This cover closes the body of a motor-driven linear actuator over its moving carriage. Datum: x from the centre, to the right seen from the rear; y up from the machine's face; z back from the front end block.

- Stands on ledges at y 26, from x ±17.5 outward, between end blocks 454 mm apart.
- Each block has a round boss, 36 in diameter about y 31 (so up to y 49) and cut flat to 33.8 wide, with M3 threads in its sides: left at y 32, 8 from the block; right at y 35, 12 from it.
- The carriage is 31 wide and reaches y 46, with 5 mm bevels.
- M4 screws with 7 mm heads drop past into 4.5 mm holes in the ledges at x ±23.
- T-slot switches (mouth 5.2, slot 6.5 × 4.5 deep) go on both sides, within 12 mm of magnets at x ±10, y 41.
- A 6 mm grease opening is needed on the right at y 31, z 104.
- The rod displaces 0.11 litres of air a stroke.
- Dusty workshop; 1,200 a year.

The switch slots run the whole length, so the cover is an extrusion, in 6063. Aluminium also lets the magnets' field through to the switches.

The screw heads leave 46 − 7 = 39 mm, and the cover is that wide. In their 4.5 mm holes the screws can stand 0.25 mm outward, so the heads still pass a profile of up to 39.5 mm. Its skirts are 38 mm outside and 2 mm thick, so they close on the 33.8 mm bosses with 0.1 mm each side. Behind each slot 1.5 mm of wall remains. Below it the inside turns in at 45° and clears the carriage's bevel by 1.4 mm. The slots sit at y 48.5, about 10 mm from the magnets.

The length is 453.6 mm, 0.2 mm short at each end. Four 3.4 mm holes follow the unequal threads, so the cover fits one way round only. A 2.5 mm breather opens in the floor of the left slot, where it is shielded from knocks but not from fine dust.

CAD program (CadQuery, mm):

```python
"""Top cover.

z = 0 is the cover's front end, 0.2 behind the brief's z = 0. Stations and COVER_SCREWS count from the
front block's front face, 16 ahead of the brief's z = 0.
"""

import cadquery as cq

STROKE = 300
OVERTRAVEL = 2  # to each bumper
CLEAR = {2.5: 2.9, 3: 3.4, 4: 4.5}
CORNER = 1  # chamfer along the body's edges
BODY_L, BODY_H, AXIS_H = 470, 56, 31
CAP_T = 16
BASE_H = 26
BASE_L = BODY_L - CAP_T
COVER_W, SKIRT_W, COVER_T = 39, 38, 2  # an M4 head passes the cover on its way to the ledge
COVER_GAP = 0.2  # at each end
COVER_L = BASE_L - 2 * COVER_GAP
COVER_Z = CAP_T + COVER_GAP
COVER_STEP_H = 42
GROOVE_H, GROOVE_W = 48.5, 5.2  # the mouth of a T-slot for drop-in cylinder switches (Festo SMT-8M, SICK MZT8)
T_SLOT_W, GROOVE_DEPTH, GROOVE_LIP, GROOVE_WALL = 6.5, 4.5, 1.2, 1.5  # the switch clamps itself behind the lips
HAUNCH_H = 41.5  # inside, where the wall turns in round the slot
NEAR_SCREW, FAR_SCREW = (8, 32), (12, 35)  # inset and height; they differ so that the cover fits one way only
BREATHER_D, BREATHER_STATION = 2.5, 61
GREASE_PLUG_D = 6
BOSS_L = 20
BUMPER_L = 11
BUMPER_SEAT = 5
FLANGE_T = 8
NUT_OIL_Z = 14  # the ball nut's grease hole, ahead of its flange
NUT_Z = BODY_L - BOSS_L - BUMPER_L + BUMPER_SEAT - OVERTRAVEL - FLANGE_T  # rear of the retracted carriage, where the nut's flange seats
GREASE_STATION = NUT_Z - NUT_OIL_Z - STROKE


def bore(body, point, side, d, depth):
    """A flat-bottomed hole from point inwards, in the wall at +x (side 1) or -x (side -1)."""
    return body.cut(cq.Workplane("YZ", origin=point).circle(d / 2).extrude(-side * depth))


def mirrored(half):
    """The closed outline of a section that is symmetric about x = 0, from its half at +x."""
    return [*half, *[(-x, y) for x, y in reversed(half)]]


def cover_profile():
    w, skirt, inner = COVER_W / 2, SKIRT_W / 2, SKIRT_W / 2 - COVER_T
    neck = w - GROOVE_DEPTH - GROOVE_WALL
    outside = (
        cq.Workplane("XY")
        .polyline(mirrored([(skirt, BASE_H), (skirt, COVER_STEP_H - CORNER), (w, COVER_STEP_H), (w, BODY_H - CORNER), (w - CORNER, BODY_H)]))
        .close()
        .extrude(COVER_L)
    )
    inside = (
        cq.Workplane("XY")
        .polyline(mirrored([(inner, BASE_H), (inner, HAUNCH_H), (neck, HAUNCH_H + inner - neck), (neck, BODY_H - COVER_T)]))
        .close()
        .extrude(COVER_L)
        .edges("|Z and >Y")
        .fillet(CORNER)
    )
    # switch grooves
    mouths = (
        cq.Workplane("XY")
        .pushPoints([(-w, GROOVE_H), (w, GROOVE_H)])
        .rect(2 * GROOVE_DEPTH, GROOVE_W)
        .extrude(COVER_L)
    )
    slots = (
        cq.Workplane("XY")
        .pushPoints([(s * (w - (GROOVE_DEPTH + GROOVE_LIP) / 2), GROOVE_H) for s in (-1, 1)])
        .rect(GROOVE_DEPTH - GROOVE_LIP, T_SLOT_W)
        .extrude(COVER_L)
        .edges("|Z")
        .fillet(0.4)
    )
    return outside.cut(inside).cut(mouths).cut(slots)


def cover_screw_places(width, z, inward):
    """The near and the far screw at the end of the top cover that lies at z, each with its side."""
    return [((s * width / 2, y, z + inward * inset), s) for s, (inset, y) in ((-1, NEAR_SCREW), (1, FAR_SCREW))]


COVER_SCREWS = cover_screw_places(SKIRT_W, CAP_T, 1) + cover_screw_places(SKIRT_W, BODY_L, -1)

cover = cover_profile()
for (x, y, z), side in COVER_SCREWS:
    cover = bore(cover, (x, y, z - COVER_Z), side, CLEAR[3], COVER_T)
cover = bore(cover, (SKIRT_W / 2, AXIS_H, GREASE_STATION - COVER_Z), 1, GREASE_PLUG_D, COVER_T)
cover = bore(cover, (GROOVE_DEPTH - COVER_W / 2, GROOVE_H, BREATHER_STATION - COVER_Z), -1, BREATHER_D, COVER_T)

result = cover
```
